Each pole of a fuse switch hangs on an undrilled copper bar, 12 mm high and 10 mm thick, and needs a clamp that holds a conductor on the bar's face with 2,000 N. Forward from that face lie the conductor's foot, 3 mm thick and 17.6 mm wide, a 17 mm washer, disc springs and the flange of an M5 screw, 10.4 mm in all when slack; the screw's thread starts 0.8 mm further on, and its axis crosses the bar's centre line. Slackened, the clamp must open at least 1 mm more than the bar's thickness, so that the switch can be hung on from above; plastic walls stand 12.6 mm from the screw's axis, and plastic bosses begin 17.2 mm in front of the bar, no nearer to the axis than 4.1 mm; plastic ribs, from 10.2 mm beside the axis out to the walls, keep the clamp in line with the bar: from 3 mm in front of the bar's face forward they stand 9.3 mm below its centre line and 18.8 mm above it, and two more a side, 4 mm below and 14 mm above that line, begin 14.7 mm in front of the face; 12,000 clamps are needed a year, for dry air.

With no hole in the bar, the clamp must pull from behind it. It is a stirrup of 3 mm S355 strip, stamped, bent, case-hardened and zinc-plated, as 12,000 a year justify a progressive die.

Its cheeks stand 18.9 mm apart, which clears the conductor's foot by 0.65 mm a side. Outside they measure 24.9 mm, just inside the plastic walls. They end 0.3 mm short of the ribs below and above, and the rounded shoulders clear the ribs in front by 0.2 mm. The crown starts 12.5 mm from the bar, so the slack screw can back off 12.5 - 10.4 - 0.8 = 1.3 mm.

A 3 mm crown holds fewer than four turns of M5. Thickened to 5 mm it would reach 17.5 mm and strike the bosses. So only an 8 mm collar round the hole rises to that height, and gives six turns.

Each cheek carries 1,000 N. Its spine, 11.5 mm wide, sees 1,000 x 12.75 / 66 + 1,000 / 34.5 = 222 MPa, and the 7 mm toe about 240 MPa, against a yield of 355 MPa.

The part in CadQuery (millimetres):

```python
"""Bar clamp. The origin lies on the bar's face, where the screw's axis meets it; Y points up and Z forward."""

import cadquery as cq

BAR_W = 12
BAR_T = 10
BAR_EDGE_R = 0.5
HOOK_GAP = 1.8

# opens 1.3 over the bar; 2 N m
INSIDE = 18.9
CLEAR = 12.5
T = 3
BEND_R = 2.4
THREAD = 5
COLLAR = 2
TIP = -9
SPINE = 18.5
TOE = 7

top, back, r = CLEAR + T, -BAR_T - TOE, T / 2
throat, bevel = BAR_W / 2 - BAR_EDGE_R + r, 1.7 * T

# Strip bent into a U
base = cq.Workplane("XY", origin=(0, TIP, back))
outside = (
    base.box(INSIDE + 2 * T, SPINE - TIP, top - back, centered=(True, False, False))
    .edges("|Y and >Z")
    .fillet(BEND_R + T)
)
inside = (
    base.box(INSIDE, SPINE - TIP, CLEAR - back, centered=(True, False, False))
    .edges("|Y and >Z")
    .fillet(BEND_R)
)

mouth = [(TIP, top + T), (TIP, HOOK_GAP), (throat, HOOK_GAP), (throat, -BAR_T)]
rim = [
    (TIP, -BAR_T),
    (TIP, back + T),
    (0, back),
    (SPINE - bevel, back),
    (SPINE, back + bevel),
    (SPINE, top + T),
]
cheek = (
    cq.Workplane("YZ")
    .polyline(mouth + rim)
    .close()
    .extrude(INSIDE, both=True)
    .edges("|X")
    .fillet(r)
)

collar = cq.Workplane("XY", origin=(0, 0, top)).circle((THREAD + T) / 2).extrude(COLLAR)

stirrup = (
    outside.cut(inside)
    .intersect(cheek)
    .union(collar)
    .edges(cq.selectors.BoxSelector((-1, -1, top - 0.1), (1, 1, top + 0.1)))
    .fillet(0.6)
    .faces(">Z")
    .workplane(origin=(0, 0, 0))
    .hole(THREAD)
)

result = stirrup
```
